- Joins the low floor plate at one end of a mobile robot to the frame rail above it. The same part serves all four corners.
- Datum: the floor plate's top, under the rail's centre line. The rail is 40 mm wide, its underside 166 mm higher.
- A 2.5 mm skirt lies against the post's outer side, flush with the rail's outer side, 20 mm from the centre line. Two M5 screws hold it at heights of 8 and 70 mm, 9 mm to the left of the post's middle at two corners and 9 mm to the right at the others.
- Room: 26 mm from the middle toward the wheel, and 29 mm inboard.
- Load: the floor and bumper, under 10 kg, and a knock of 500 N at the foot.
- Dry factory air; joined to a painted steel frame.
- 600 a year.

The post has to fill 166 mm between floor and rail and offer a flat face for the skirt, flush with the rail. A 40 × 40 × 3 mm hollow section does both: it is as wide as the rail, and two saw cuts make it.

The knock gives 500 N × 166 mm = 83 N m at the top, about 18 MPa in this section, so mild steel S235 is ample. It also welds readily to the frame.

A 3 mm wall is thin for an M5 thread, so the outer face has 7 mm holes for rivet nuts. I drill them at both 9 mm left and 9 mm right, at both heights. Two of the four holes stay empty at each corner, but there is one part and one drilling jig, and no post can be welded in at the wrong corner.

The part in CadQuery (millimetres):

```python
"""Post."""

import cadquery as cq

SKIRT_LOW = 52
SKIRT_SCREWS_X, SKIRT_SCREWS_Z = (337, 591), (64, 126)
TUBE_W, TUBE_WALL, TUBE_R = 40, 3, 6
RAIL_LOW = 222
FLOOR_T = 4
FLOOR_TOP = SKIRT_LOW + FLOOR_T
SPRING_X = 600
RIVET_NUT = {5: (7, 11, 6), 6: (9, 12, 7)}  # hole, length as set, length of thread


def frame_tube(length, width=TUBE_W):
    """Square hollow section to EN 10219, along z."""
    inner = width - 2 * TUBE_WALL
    bore = cq.Workplane("XY").rect(inner, inner).extrude(length).edges("|Z").fillet(TUBE_R - TUBE_WALL)
    return cq.Workplane("XY").rect(width, width).extrude(length).edges("|Z").fillet(TUBE_R).cut(bore)


height = RAIL_LOW - FLOOR_TOP
screw_holes = (
    cq.Workplane("XZ", origin=(0, TUBE_W / 2, 0))
    .pushPoints([(s * (SPRING_X - SKIRT_SCREWS_X[1]), z - FLOOR_TOP) for s in (-1, 1) for z in SKIRT_SCREWS_Z])
    .circle(RIVET_NUT[5][0] / 2)
    .extrude(TUBE_WALL)
)

result = frame_tube(height).cut(screw_holes)
```
